A free-standing gantry has cross beams on top of its posts. This piece props a cross beam from the post below it, close to where the runway hangs.

Heights are from the floor, distances from the post's axis.

- Lower end: on the flat face of a 152.4 mm square post, 76.2 mm out, centred at 3,145 mm.
- Upper end: under a level pad, 100 mm wide and 176 mm long, centred 595 mm out with its underside at 4,017.3 mm. The pad has a 13.5 mm hole in its middle.
- Load: up to 7 kN of compression along the piece.
- The same frame has other braces up to 1.4 m long; sharing their stock is welcome.
- Dry indoor hall.
- 120 a year.

The two end points lie 518.8 mm apart across and 872.3 mm in height, so the brace is 1,015 mm long on its axis and leans 30.7° from the vertical. It is a straight round tube of S235, 60.3 × 3 mm, sawn at both ends: one cut lies flat on the post, the other flat under the pad. It is then welded in and painted with the post.

Strength doesn't set the size. The wall has 540 mm² of section, so 7 kN gives 13 MPa, and buckling is far off at this length. The diameter is chosen to share stock with the longer braces, and it gives long weld seams: the lower cut is an oval 118 mm high. The upper oval is 70 × 60 mm and leaves room for welding on the pad. The tube stays open at the top, so the pad's hole vents it during welding.

The part in CadQuery (millimetres):

```python
"""Knee brace, drawn lying along x: the origin is the middle of its lower cut, and +x runs up the tube to the pad."""

import cadquery as cq

UP = (0, 0, 1)
SOUTH = (0, -1, 0)
T13 = 12.7
RUNWAY_H = 180
RUNWAY_Z = 3850
RUNWAY_TOP = RUNWAY_Z + RUNWAY_H
POST_Y = 1900
UPPER_POST_W = 152.4
BRACE_D, BRACE_WALL, BRACE_Z = 60.325, 3, 3145
KNEE_Y = 1305


def strut(foot, top, face):
    """A tube from a point on a post's face to a point under a level plate; both from the post's axis."""
    run = cq.Vector(top) - cq.Vector(foot)
    axes = cq.Plane(origin=foot, xDir=run, normal=run.cross(cq.Vector(face)))
    own = lambda v: tuple(cq.Vector(v).dot(a) for a in (axes.xDir, axes.yDir, axes.zDir))
    return run.Length, own(face), own(UP)


# its length, and the normals of its two cuts in its own axes
length, start, end = strut((0, -UPPER_POST_W / 2, BRACE_Z), (0, KNEE_Y - POST_Y, RUNWAY_TOP - T13), SOUTH)

# run of each cut along x, per unit of y
start_slope = -start[1] / start[0]
end_slope = -end[1] / end[0]

# side view between the two cuts, wider than the tube
between_cuts = (
    cq.Workplane("XY")
    .polyline([
        (-BRACE_D * start_slope, -BRACE_D),
        (length - BRACE_D * end_slope, -BRACE_D),
        (length + BRACE_D * end_slope, BRACE_D),
        (BRACE_D * start_slope, BRACE_D),
    ])
    .close()
    .extrude(BRACE_D, both=True)
)

tube = (
    cq.Workplane("YZ")
    .workplane(offset=-BRACE_D)
    .circle(BRACE_D / 2)
    .circle(BRACE_D / 2 - BRACE_WALL)
    .extrude(length + 2 * BRACE_D)
    .intersect(between_cuts)
)

result = tube
```
